At the nose of a battery mower a charging contact comes up through the painted shell. We need the insulating surround that fills the opening round it.

Take the contact's middle plane as datum, 56 mm right of the mower's centre line. The contact is an upright brass fin, 1.5 mm thick and 20 mm long fore and aft; one screw holds it to the shell, 12.5 mm toward the centre line and 14 mm behind the fin's middle. The opening is a slot with round ends, about 30 x 12 mm, centred on the fin with its long way fore and aft. The shell is 3 mm thick there, and its skin climbs rearward at 33 degrees.

The contact carries 3 A at about 21 V. The station's spring contact wipes over the fin and mustn't catch on the surround. Rain, sun and hosing; 30,000 a year.

ASA insulates, stands the sun and expands with the shell it is bonded to. The piece is injection moulded in black.

It has two steps. An island fills the slot with 0.3 mm of room all round, and its face follows the sloping skin 0.5 mm below it, so the station's contact has no raised edge to catch on. Behind the shell a flange 1.45 mm thick reaches about 2 mm beyond the island. It takes the adhesive against the shell's inner face, stops the piece from being pushed out, and hides the gate on its edge.

The fin passes through a slot about 2 mm wide and 21 mm long. That leaves roughly a quarter of a millimetre on each side, a third of a millimetre behind the fin and about 1 mm in front, where the fin's edge runs back toward its foot. The screw places the fin, but a single screw doesn't keep it from turning. The slot's sides do that, both while the screw is tightened and in use, so the slot mustn't be made wider. The slot tapers slightly so that its core draws.

The part in CadQuery (millimetres):

```python
"""Right contact bezel, built as the left one and mirrored.

x runs to the mower's left from its centre line, y rearward from the front axle, z up from the ground; the contact's middle plane is at x = -56.
"""

import math
import cadquery as cq

GAP = 0.3  # round a moulding that lies in another
ROOF = [
    ((-224, 122), (62, -218, 122), (77, -215, 122), (136, -192, 122), (197, -158, 122), (224, -140, 122)),
    ((-211, 146), (62, -205, 147), (77, -202, 148), (136, -180, 153), (188, -143, 171), (223, -130, 158)),
    ((-175, 169), (63, -171, 169), (79, -168, 167), (137, -152, 168), (191, -126, 196), (223, -116, 184)),
    ((-115, 196), (71, -113, 196), (91, -110, 188), (139, -106, 188), (191, -98, 221), (222, -92, 212)),
    ((-55, 220), (83, -55, 216), (104, -55, 206), (143, -55, 207), (191, -53, 244), (221, -52, 237)),
    ((0, 234), (92, 0, 228), (113, 0, 216), (148, 0, 221), (191, 0, 255), (220, 0, 248)),
    ((50, 243), (98, 50, 235), (119, 50, 223), (150, 50, 226), (188, 50, 248), (212, 50, 240)),
    ((95, 248), (102, 95, 239), (123, 95, 227), (148, 95, 222), (174, 95, 222), (195, 95, 213)),
    ((140, 251), (104, 140, 242), (126, 140, 230), (143, 140, 220), (160, 140, 209), (176, 140, 198)),
    ((200, 254), (104, 200, 245), (128, 200, 235), (143, 200, 223), (158, 200, 210), (173, 200, 196)),
    ((290, 256), (101, 290, 248), (130, 290, 239), (144, 290, 226), (158, 290, 211), (172, 290, 196)),
    ((370, 254), (94, 366, 248), (128, 362, 241), (142, 360, 228), (156, 358, 213), (170, 356, 197)),
    ((430, 251), (84, 424, 247), (123, 410, 241), (137, 400, 229), (151, 392, 214), (166, 385, 199)),
    ((478, 247), (74, 467, 245), (112, 444, 240), (130, 429, 229), (145, 416, 217), (158, 405, 205)),
    ((497, 233), (74, 483, 229), (113, 464, 223), (126, 454, 220), (137, 442, 216), (147, 427, 212)),
]
SIDE_APEX = (0, 130, 5000)  # the side walls lean toward this point, 2 degrees or more
CONTACT_X = 56
CONTACT_Y = -187
CONTACT_FIN = [(-196, 150.5), (-197, 163), (-191, 167), (-184, 170), (-177, 169), (-177, 159), (-166, 159), (-166, 150.5)]  # y, z
BACKING = 4.6
BOND = 3.15
FLUSH = 0.5


def paired(points):
    """Points of the left side, followed by their mirror images in the opposite order."""
    return [*points, *((-p[0], *p[1:]) for p in points[::-1] if p[0])]


def resampled(rows, count):
    """Rows of points at even steps, on smooth rails through the given rows."""
    steps = [sum((q - p).Length for p, q in zip(a, b)) for a, b in zip(rows, rows[1:])]
    marks = [sum(steps[:k]) / sum(steps) for k in range(len(rows))]
    rails = [cq.Edge.makeSpline(list(rail), parameters=marks) for rail in zip(*rows)]
    return [[rail.positionAt(k / (count - 1), mode="parameter") for rail in rails] for k in range(count)]


def sunk(net, depth, upright=False):
    """A net of points moved inward, square to its surface; upright moves its border in from the side walls as well."""
    out = []
    for i, row in enumerate(net):
        out.append([])
        for j, point in enumerate(row):
            cells = [(a, b) for a in (i - 1, i) for b in (j - 1, j) if 0 <= a < len(net) - 1 and 0 <= b < len(row) - 1]
            normals = [(net[a + 1][b + 1] - net[a][b]).cross(net[a + 1][b] - net[a][b + 1]).normalized() for a, b in cells]
            if upright and j in (0, len(row) - 1):
                run = net[min(i + 1, len(net) - 1)][j] - net[max(i - 1, 0)][j]
                side = 1 if j else -1
                normals.append(cq.Vector(side, 0, 0) if i < 8 else cq.Vector(run.y, -run.x, 0).normalized() * side)
            if upright and i in (0, len(net) - 1) and 0 < j < len(row) - 1:
                run = row[j + 1] - row[j - 1]
                normals.append(cq.Vector(run.y, -run.x, 0).normalized() * (-1 if i else 1))
            move = cq.Vector(0, 0, 0)
            for _ in range(12):
                move += sum((n * (depth - n.dot(move)) for n in normals), cq.Vector(0, 0, 0)) * (1 / len(normals))
            out[-1].append(point - move)
    return out


def roof_net(depth):
    """The points of the top shell's skin, sunk by depth: rows from nose to tail."""
    rows = [[cq.Vector(*p) for p in paired([*row[:0:-1], (0, *row[0])])[::-1]] for row in ROOF]
    return sunk([rows[0], *resampled(rows[1:-1], 25), rows[-1]], depth, upright=True)


def skinned(runs, strips):
    """A solid under runs of rows, with leaning side walls; it is creased between the runs, and between the strips of each row."""

    def splines(row):
        return [cq.Edge.makeSpline(row[a:b], parameters=[float(k) for k in range(b - a)]) for a, b in strips]

    def lowered(shape):
        return shape.scale(1.045).translate(cq.Vector(*SIDE_APEX) * (1 - 1.045))

    faces = []
    for run in runs:
        if len(run) == 2:
            faces.extend(cq.Face.makeRuledSurface(a, b) for a, b in zip(splines(run[0]), splines(run[1])))
        else:
            faces.extend(cq.Solid.makeLoft([cq.Wire.assembleEdges(splines(row)) for row in run]).Faces())
    skin = cq.Shell.makeShell(faces)
    border = [
        edge for edge in skin.Edges()
        if sum(any(edge.isSame(other) for other in face.Edges()) for face in skin.Faces()) == 1
    ]
    walls = [cq.Face.makeRuledSurface(edge, lowered(edge)) for edge in border]
    shell = cq.Shell.makeShell([*skin.Faces(), *walls, *lowered(skin).Faces()])
    return cq.Solid.makeSolid(shell).fix()


def roof(depth=0):
    """The top shell as a solid, its skin sunk by depth: nose band, roof and tail band over leaning side walls."""
    net = roof_net(depth)
    solid = skinned((net[:2], net[1:-1], net[-2:]), ((0, 2), (1, 4), (3, 5), (4, 7), (6, 8), (7, 10), (9, 11)))
    return cq.Workplane(obj=solid)


def layer(block, front, back):
    """What lies of a block between two depths under the top shell's skin."""
    return block.intersect(roof(front)).cut(roof(back))


def contact_window(by=0):
    """An upright oval block from z = 130 to 200, its sides leaning in by 0.6 degrees: a wedge between two half cones."""
    height = 70
    a, r = (30.6 - 12.6) / 2, 12.6 / 2 + by
    top = r - height * math.tan(math.radians(0.6))
    end = cq.Workplane(
        obj=cq.Solid.makeCone(r, top, height, cq.Vector(0, a, 0), cq.Vector(0, 0, 1), 180)
    )
    return (
        cq.Workplane("XZ")
        .polyline([(-r, 0), (r, 0), (top, height), (-top, height)])
        .close()
        .extrude(a, both=True)
        .union(end)
        .union(end.mirror("XZ"))
        .translate((CONTACT_X, CONTACT_Y, 130))
    )


def make_left_bezel():
    y0, y1 = CONTACT_FIN[1][0] - 0.5, CONTACT_FIN[4][0] + 0.5
    slot = (
        cq.Workplane(cq.Plane(origin=(CONTACT_X, (y0 + y1) / 2, 175), xDir=(1, 0, 0), normal=(0, 0, -1)))
        .rect(2.4, y1 - y0)
        .extrude(175 - 138, taper=0.6)
    )
    return (
        layer(contact_window(1.8), BOND, BACKING)
        .union(layer(contact_window(-GAP), FLUSH, BOND + 0.6))
        .cut(slot)
    )


result = make_left_bezel().mirror("YZ")
```
